Two upright plates, 90 mm apart, carry the tilt shaft of a rover's camera head. One design serves left and right. Datum: tilt axis, x across the plate, y up, z = 0 the inner face, outward positive.

- Bearing: 25 x 37 x 7 mm, flush with z = 0, pushed in from inside. Behind it lies a preload spring or shim, 1.5 thick, 31 bore.
- Floor at y -142: M3 screws from below at x ±42; pins at x -32 (3 mm) and 32 (4 mm head), under the right plate only.
- Cross plates: M3 from outside at (±42, -103) and (±12, 40); pins at (-16, -103) and (0, 40), 3 mm, and (16, -103), 4 mm head.
- Hood: M3 screws at (±32, 26) and (±40, -122).
- Tilt: 45 degrees each way. A 5 mm pin on the right end of the shaft, straight up at radius 24, reaches z 3 and must be stopped just beyond, at up to 5 N m.
- Hood inside: 55 mm round the axis.
- Ten a year.

Bearing seat and pin holes must agree, or the shaft binds. So the plate is milled from solid 6061-T6.

Its thickness follows from the bearing: 7 mm, plus 1.5 for the spring, plus a 1.5 mm lip with a 31 mm bore, makes 10 mm. The 37 mm seat has a lead-in, as the bearing slides in.

The outline is 100 mm wide with a round top of 50 mm radius, inside the hood. Two windows, 52 mm wide, lighten it. They leave a 22 mm rib for the lower cross plate's pins and 24 mm posts for the screws.

The tilt stop is an arc groove in the inner face, 6 mm wide and 4 deep. The pin runs in it and meets its ends about 2 degrees beyond the range, at 5 N m / 24 mm = 208 N. On the left plate it and the two holes for the floor's pins stay empty, which is the price of a single design.

Cross-plate screws are countersunk outside. The 4 mm pin heads sit in blind holes 6.5 mm deep.

CAD program (build123d, mm):

```python
"""Yoke side. About the tilt axis; z = 0 is the inner face, with the H7 seat in which the bearing slides."""

from build123d import *

LEAD_IN = 0.3
CLEAR = {3: 3.4, 4: 4.5, 5: 5.5, 6: 6.6}  # ISO 273 clearance holes
PITCH = {3: 0.5, 4: 0.7, 5: 0.8, 6: 1, 12: 1.75, 16: 1.5, 20: 1.5, 22: 1.5, 25: 1.5}
SINK = 2.24  # ISO 10642 head, in thread diameters
TILT_RANGE = 45
HOOD_SCREWS = [(32, 26), (40, -122)]
HEAD_BEARING_D = 37
HEAD_BEARING_W = 7
GEAR_W = 8
GEAR_BOSS = 5
PLATE_T, PLATE_AT = 6, 11
FLOOR_AT = -148
LOWER_BEARING_AT = -163
PAN_SPACER_L = 19
UPPER_BEARING_AT = LOWER_BEARING_AT + HEAD_BEARING_W + PAN_SPACER_L
PAN_GEAR_AT = UPPER_BEARING_AT + HEAD_BEARING_W + GEAR_BOSS + GEAR_W
MID_PLATE_AT = PAN_GEAR_AT + PLATE_AT
LIMIT_GROOVE_W = 6
LIMIT_GROOVE_DEPTH = 4
LIMIT_OVERRUN = 1
TILT_LIMIT_R = 24
YOKE_R = 50
YOKE_T = 10
YOKE_SCREW_X = (-42, 42)
YOKE_FOOT = FLOOR_AT + PLATE_T
YOKE_WINDOW_W, YOKE_WINDOW_R, YOKE_WINDOWS = 52, 8, [(-61, 58), (-123, 22)]  # middle and height
DOWEL_D = 3
DOWEL_DEPTH = 6
YOKE_DOWEL_X = (-32, 32)
MID_DOWEL_X = (-16, 16)
DIAMOND_D = 4
DIAMOND_DEPTH = 6.5
PAIR_BORES = ((DOWEL_D, DOWEL_DEPTH), (DIAMOND_D, DIAMOND_DEPTH))
PRELOAD_GAP, PRELOAD_BORE = 1.5, 31  # behind the tilt bearings: a wave spring on the left and a shim on the right
YOKE_THREAD = 12
TIE_AT = 37
TIE_SCREW_X = (-12, 12)


def facing(point, way, x_way=None):
    """A place at point whose z points along way."""
    return Location(Plane(origin=point, x_dir=x_way, z_dir=way))


def outline(points, radius=0):
    """A polygon; a point (x, y, r) has a radius of its own."""
    radii = [p[2] if len(p) > 2 else radius for p in points]
    corners = [p[:2] for p in points]
    if sum(a[0] * b[1] - a[1] * b[0] for a, b in zip(corners, corners[1:] + corners[:1])) < 0:
        corners, radii = corners[::-1], radii[::-1]
    with BuildSketch() as sketch:
        Polygon(*corners, align=None)
        for corner, r in zip(corners, radii):
            if r:
                fillet(sketch.vertices().sort_by_distance(corner)[0], r)
    return sketch.sketch


def tapped(d, depth):
    """A blind tapped hole at each current location, with the tap drill three pitches deeper."""
    Hole(d / 2, depth)
    Hole((d - PITCH[d]) / 2, depth + 3 * PITCH[d])


def countersunk(d, depth):
    CounterSinkHole(CLEAR[d] / 2, SINK * d / 2, depth, counter_sink_angle=90)


def seat(d, depth):
    """A bore with a lead-in at each current location."""
    CounterSinkHole(d / 2, d / 2 + LEAD_IN, depth, counter_sink_angle=90)


def limit_groove(r, middle, reach):
    """An arc groove from z = 0 up, in which a stop pin runs a little further than reach to either side of middle."""
    half = reach + LIMIT_OVERRUN
    with BuildLine() as path:
        CenterArc((0, 0), r, middle - half, 2 * half)
    with BuildSketch() as groove:
        SlotArc(path.edge(), LIMIT_GROOVE_W)
    extrude(groove.sketch, LIMIT_GROOVE_DEPTH, mode=Mode.SUBTRACT)


FLIP = Rot(180, 0, 0)
YOKE_SCREWS = [(x, z + PLATE_T / 2) for xs, z in ((YOKE_SCREW_X, MID_PLATE_AT), (TIE_SCREW_X, TIE_AT)) for x in xs]
YOKE_DOWELS = [(x, MID_PLATE_AT + PLATE_T / 2) for x in MID_DOWEL_X] + [(0, TIE_AT + PLATE_T / 2)]

under = lambda xs: [facing((x, YOKE_FOOT, YOKE_T / 2), (0, -1, 0)) for x in xs]
with BuildPart() as side:
    with BuildSketch():
        Circle(YOKE_R)
        add(outline([(-YOKE_R, 0), (-YOKE_R, YOKE_FOOT, 2), (YOKE_R, YOKE_FOOT, 2), (YOKE_R, 0)]))
        for middle, height in YOKE_WINDOWS:
            with Locations((0, middle)):
                RectangleRounded(YOKE_WINDOW_W, height, YOKE_WINDOW_R, mode=Mode.SUBTRACT)
    extrude(amount=YOKE_T)
    Hole(PRELOAD_BORE / 2)
    with Locations(FLIP):
        seat(HEAD_BEARING_D, HEAD_BEARING_W + PRELOAD_GAP)
    limit_groove(TILT_LIMIT_R, 90, TILT_RANGE)  # the tilt stop pin runs in the right side's
    with Locations(*[(x, y, YOKE_T) for x, y in YOKE_SCREWS]):
        countersunk(3, 2 * YOKE_T)
    with Locations(*[(end * x, y) for end in (1, -1) for x, y in HOOD_SCREWS], *YOKE_DOWELS[::2]):
        Hole(1.5)
    with Locations(facing((*YOKE_DOWELS[1], 0), (0, 0, -1))):
        Hole(DIAMOND_D / 2, DIAMOND_DEPTH)
    with Locations(*under(YOKE_SCREW_X)):
        tapped(3, YOKE_THREAD)
    for place, (d, depth) in zip(under(YOKE_DOWEL_X), PAIR_BORES):
        with Locations(place):
            Hole(d / 2, depth)

result = side.part
```
